This part links a vertical lead screw to a sliding door and alone holds the door up. Datum: the screw's axis, at the height of the door carriage's centre.

- It bolts flat on a face at x 26, with M3 screws on a 20 by 20 square centred at y 42, z 0.
- The flanged nut, 22 across with a 10.2 body, sits on it from above at z 25.5. Its M3 screws are 8 either side in y. The nut must be able to shift 0.4 sideways before tightening.
- Rubber stops, 10 across, at x 0, y -19, meet it from above and below at the ends of the 265 mm stroke.
- A switch flag is held on its outer side by M3 screws at y -8 and 6, z 6.5.
- Within x ±10, nothing at nut height may pass y 24.

A guest may lean on the open door: 265 N in all. 4,000 a year.

The nut is offset from the carriage both ways, so an angle of 2 mm sheet suits: a level flange under the nut and an upright web that runs on in y to the carriage screws. It is laser cut with one bend.

The weak place is the web between the flange and the carriage, a strip 34 high. The load acts 27 mm out from it and twists it with 265 × 27 = 7.2 N m. In 2 mm sheet that gives 158 MPa of shear, equal to 273 MPa in tension. Mild steel would yield, so I use S355, zinc plated.

The flange is 45 long, so it reaches both the nut and the rubber stops, and it ends at y 18. An 11.2 hole and a 3.8 wide slot let the nut find the screw's line. The flag's two holes are tapped in the sheet.

CAD program (CadQuery, mm):

```python
"""Nut bracket. It carries its door, and whoever leans on the door when it is open.

The brief's datum lies at x 205, y 88, z 292 here; the axes point the same way.
"""

import cadquery as cq

CORNERS = ((-1, -1), (1, -1), (-1, 1), (1, 1))
CLEAR = {2: 2.4, 3: 3.4, 4: 4.5, 5: 5.5, 6: 6.6, 8: 9, 10: 11}
YOKE_Z = (292, 876)
YOKE_T = 3
UPRIGHT = 20
UPRIGHT_X = 205
UPRIGHT_Y = (-170, 130)
RAIL_X = UPRIGHT_X + UPRIGHT / 2
RAIL_Y = UPRIGHT_Y[1]
BLOCK_X, BLOCK_SCREWS = RAIL_X + 13, [(a * 10, b * 10) for a, b in CORNERS]  # MGN12H
SPINE_Y = RAIL_Y - UPRIGHT / 2
SCREW_Y = 88
BUFFER_Y = 69
NUT_Z, NUT_T, NUT_R = YOKE_Z[0] + 24.5, 2, 3
FLAG_SCREWS = [(y, NUT_Z - 18) for y in (80, 94)]

x, near, far, top = BLOCK_X + YOKE_T + NUT_T / 2, BUFFER_Y - 8, SPINE_Y - 14, NUT_Z + NUT_T / 2
inside, outside = x - NUT_T / 2, x + NUT_T / 2
bottom = YOKE_Z[0] - 18

# bent sheet
bracket = (
    cq.Workplane("XZ", origin=(0, (near + far) / 2, 0))
    .polyline([
        (outside, bottom),
        (outside, top),
        (UPRIGHT_X - 12, top),
        (UPRIGHT_X - 12, top - NUT_T),
        (inside, top - NUT_T),
        (inside, bottom),
    ])
    .close()
    .extrude((far - near) / 2, both=True)
)
bracket = bracket.edges("|Y and >X and >Z").fillet(NUT_R + NUT_T)
bracket = bracket.edges(
    cq.selectors.NearestToPointSelector((inside, (near + far) / 2, top - NUT_T))
).fillet(NUT_R)

# flange on the rail's block
flange = cq.Workplane("XY", origin=(inside, far, bottom)).box(
    NUT_T, RAIL_Y + 16 - far, YOKE_Z[0] + 16 - bottom, centered=False
)
bracket = (
    bracket.union(flange)
    .edges(cq.selectors.NearestToPointSelector((x, far, YOKE_Z[0] + 16)))
    .fillet(NUT_R)
)

flag_holes = (
    cq.Workplane("YZ", origin=(outside, 0, 0))
    .pushPoints(FLAG_SCREWS)
    .circle(3 / 2)
    .extrude(-NUT_T)
)
block_holes = (
    cq.Workplane("YZ", origin=(outside, RAIL_Y, YOKE_Z[0]))
    .pushPoints(BLOCK_SCREWS)
    .circle(CLEAR[3] / 2)
    .extrude(-NUT_T)
)

# the nut floats by 0.4 each way; its screws are tightened last, with the door run half open
nut_plane = cq.Workplane("XY", origin=(UPRIGHT_X, SCREW_Y, top))
nut_hole = nut_plane.circle(11.2 / 2).extrude(-NUT_T)
nut_slot = nut_plane.slot2D(20, 3.8, 90).extrude(-NUT_T)

result = bracket.cut(flag_holes).cut(block_holes).cut(nut_hole).cut(nut_slot)
```
